Two magnetic wheels and the worm wheel between them turn together on this axle. Positions are from its middle.
- Worm wheel: 19 mm long, centred, 15 mm bore, 5 × 5 × 16 key.
- Bearings: 15 × 32 × 9, inner faces at ±17.5. A loose 8 mm spacer fills the gap to the worm wheel on one side only; the axle must locate the stack on the other.
- Outside each bearing: an 8 mm spacer, then a wheel hub from 34.5 to 68.5 with 15 mm bore and a 5 × 5 × 20 key centred at 46.5.
- An M6 screw and washer at each end clamp the hub's outer face.
- Wheel load 880 N at ±54.5; peak torque 28 N m.
- Wet, with slurry beyond the seals. 200 a year.

Everything on this axle is clamped endwise, so it needs one fixed shoulder. I turn a 20 mm collar, 8 mm long, between the worm wheel and one bearing; both end screws draw their stacks against it.

The bar is 303 stainless, which turns easily and stands the wet ends. Both wheels bend it between the bearings with 880 N × 32.5 mm = 28.6 N m, which is about 110 MPa at the worm wheel's keyway, the weakest section.

The axle is 135 mm long, so each end stops 1 mm inside its hub and the washer always bears on the hub, not on the axle. Outside the bearings the diameter eases to 14.96 mm, so spacers and hubs slide on. Three 3 mm deep keyways lie in one line and are milled in one clamping.

CAD program (CadQuery, mm):

```python
"""Axle."""

import math
import cadquery as cq

PITCH = {2.5: 0.45, 3: 0.5, 4: 0.7, 5: 0.8, 6: 1.0, 8: 1.25, 10: 1.5}  # metric coarse
POINT = 140
SLIP = 0.04  # what a shaft is under its bore where it slips in or runs
AXLE_D, AXLE_BEARING = 15, (15, 32, 9)  # bearing 6002-2RS
WORM_WHEEL_L = 19
SPACER_D, SPACER_L = 20, 8
BEARING_X = WORM_WHEEL_L / 2 + SPACER_L  # inner face of each axle bearing
CAP_X = BEARING_X + AXLE_BEARING[2]
HUB_X = CAP_X + SPACER_L
HUB_BOSS = 34
WASHER_X = HUB_X + HUB_BOSS
AXLE_THREAD = 10
AXLE_END = WASHER_X - 1
KEY_W = 5
KEY_SINK = 3
WHEEL_KEY_L, WHEEL_KEY_X, WORM_KEY_L = 20, 46.5, 16


def spin(corners):
    """Revolves an outline of corners (diameter, z) about z."""
    outline = cq.Workplane("XZ").polyline([(d / 2, z) for d, z in corners]).close()
    return outline.revolve(360, (0, 0), (0, 1))


def point(d, angle=POINT):
    """How far a drill's point runs ahead of its full diameter."""
    return d / 2 / math.tan(math.radians(angle / 2))


def tap(d, depth, top):
    """A blind thread down from z = top, drilled three pitches deeper."""
    core = d - PITCH[d]
    bottom = top - depth - 3 * PITCH[d]
    return spin([
        (0, top), (d, top), (d, top - depth), (core, top - depth),
        (core, bottom), (0, bottom - point(core)),
    ])


AXLE_HALF = [(AXLE_D, CAP_X), (AXLE_D - SLIP, CAP_X + 1), (AXLE_D - SLIP, AXLE_END), (0, AXLE_END)]
AXLE_COLLAR = [(AXLE_D, WORM_WHEEL_L / 2), (SPACER_D, WORM_WHEEL_L / 2), (SPACER_D, BEARING_X), (AXLE_D, BEARING_X)]
AXLE = [(d, -z) for d, z in AXLE_HALF[::-1]] + AXLE_COLLAR + AXLE_HALF
AXLE_KEYS = [(-WHEEL_KEY_X, WHEEL_KEY_L), (0, WORM_KEY_L), (WHEEL_KEY_X, WHEEL_KEY_L)]

axle = (
    spin(AXLE)
    .faces("<Z or >Z").edges().chamfer(0.6)
    .edges(cq.selectors.RadiusNthSelector(-1)).chamfer(0.3)  # collar
)

for z, length in AXLE_KEYS:
    keyway = (
        cq.Workplane("YZ", origin=(AXLE_D / 2 - KEY_SINK, 0, z))
        .slot2D(length, KEY_W, 90)
        .extrude(KEY_SINK + 1)
    )
    axle = axle.cut(keyway)

thread = tap(6, AXLE_THREAD, AXLE_END)
axle = axle.cut(thread).cut(thread.mirror("XY"))

result = axle
```
